We need the member that ties the two side plates of a small tracked carrier together, below its drives. The plates are vertical, 6 mm steel, with inner faces 564 mm apart. Take the member's own axis, midway between them, as datum. Gear cases come down to 37 mm above it, and nothing may hang more than 70 mm below it.

Each track pushes up with 1.9 kN, 85 mm outside its plate. When the drives work against each other, they twist the member with up to 172 N m.

It also carries a brake resistor on its rear face and draws heat from it: 335 mm long, 60 high, 1 kg, 640 W at peak, held by two M5 screws 320 mm apart at axis height. Nobody can reach behind that face once the frame is welded. Mud and rain; painted with the frame. 100 a year.

Bending and twist together call for a closed section, so this is square tube, 60 x 60 x 4 in S355, sawn to 564 mm and welded between the plates.

If it took the tracks' roll alone, 1.9 kN x 85 mm = 162 N m on a section modulus of about 15,000 mm3 gives 11 MPa. The twist gives 172,000 / (2 x 56 x 56 x 4) = 7 MPa. The size follows from the resistor, which is 60 mm high; 48 mm of flat wall between the rounded corners bear it. The top stays 7 mm under the gear cases.

The M5 threads are cut straight into the 4 mm rear wall, five turns each, since no loose nut can be held inside. The plates close both ends, so a 6 mm hole in the middle of the underside lets air and water out, also once the screws are in.

The part in build123d (millimetres):

```python
"""Cross tube. Ties the side plates together under the drives, and carries and cools the brake resistor"""

from build123d import *

SIDES = (-1, 1)
CHASSIS_Y = 288
PLATE_T = 6
INNER_Y = CHASSIS_Y - PLATE_T
CROSS_W = 60
CROSS_T = 4
CROSS_R = 6
VENT_D = 6
RESISTOR_HOLES = 320
BASE = (Align.CENTER, Align.CENTER, Align.MIN)


def tube(w, h, t, r, plane):
    with BuildSketch(plane) as section:
        RectangleRounded(w, h, r)
        RectangleRounded(w - 2 * t, h - 2 * t, r - t, mode=Mode.SUBTRACT)
    return section.sketch


with BuildPart() as cross:
    extrude(tube(CROSS_W, CROSS_W, CROSS_T, CROSS_R, Plane.XZ), INNER_Y, both=True)
    with Locations((0, 0, -CROSS_W / 2)):
        Cylinder(VENT_D / 2, CROSS_W / 2, align=BASE, mode=Mode.SUBTRACT)
    with Locations(*[Location((-CROSS_W / 2, side * RESISTOR_HOLES / 2, 0), (0, -90, 0)) for side in SIDES]):
        Hole(5 / 2, CROSS_W / 2)

result = cross.part
```
